We need a seal that holds 8 bar from one side in a 32 mm hard anodised bore, moving at up to 2 m/s. The other side is open to the air.

It sits in a groove 23 mm in diameter and 5.8 mm wide. Behind it, away from the pressure, is a land of 31.6 mm. In front is a flange of only 26.5 mm, over which the seal must be stretched by hand; it must also come off that way for repair.

Along the top of the bore runs a plastic sealing band, flush with the wall, in a slot that spreads by about 0.2 mm under pressure. The seal must press this band up into its seat and cross its edges without being cut.

The air is filtered, dry or oiled, from 2 to 8 bar. Temperature -20 to 80 °C. The bore is greased once, at assembly. Yearly need: 2,400.

With pressure from one side only, a lip seal suits: the air opens it, so it needs little preload and drags less than a solid ring. I mould it in polyurethane, which stands up to running over the band's edges and still stretches over the 26.5 mm flange.

A groove 3 mm deep in the pressure side makes two lips. Free, they measure 22.1 and 32.9 mm, so each is pressed in by 0.45 mm. That is 17% of the section, enough to seal at 2 bar and to hold the band up before pressure builds.

The heel is 31.6 mm across, the same as the land, and rests against it. It stays 0.2 mm off the bore, so only the lip rubs. The seal is 5.5 mm wide, which leaves 0.3 mm in the groove for air to get behind the lips. The mould is fed through the heel to keep the lips clean.

The part in CadQuery (millimetres):

```python
"""Piston seal."""

import cadquery as cq

BORE = 32
SEAL_SEAT_D = 23
SEAL_W, SEAL_HEEL_D, SEAL_SQUEEZE, SEAL_LIP, SEAL_VEE_DEPTH = 5.5, 31.6, 0.45, 1, 3


def seal_lips():
    """Radii of the piston seal's inner and outer lip, as moulded."""
    return SEAL_SEAT_D / 2 - SEAL_SQUEEZE, BORE / 2 + SEAL_SQUEEZE


def seal_vee():
    """(radius, z) of the groove between the lips."""
    inner, outer = seal_lips()
    middle = (inner + outer) / 2
    return [(outer - SEAL_LIP, SEAL_W), (middle + 0.4, SEAL_W - SEAL_VEE_DEPTH), (middle - 0.4, SEAL_W - SEAL_VEE_DEPTH), (inner + SEAL_LIP, SEAL_W)]


# Lip seal 32 x 23 x 5.5
inner, outer = seal_lips()
knee = SEAL_W - SEAL_VEE_DEPTH
result = (
    cq.Workplane("XZ")
    .polyline([
        (SEAL_SEAT_D / 2 + 0.05, 0),
        (SEAL_HEEL_D / 2 - 0.05, 0),
        (SEAL_HEEL_D / 2, knee),
        (outer, SEAL_W),
        *seal_vee(),
        (inner, SEAL_W),
        (SEAL_SEAT_D / 2, knee),
    ])
    .close()
    .revolve(360, (0, 0, 0), (0, 1, 0))
)
```
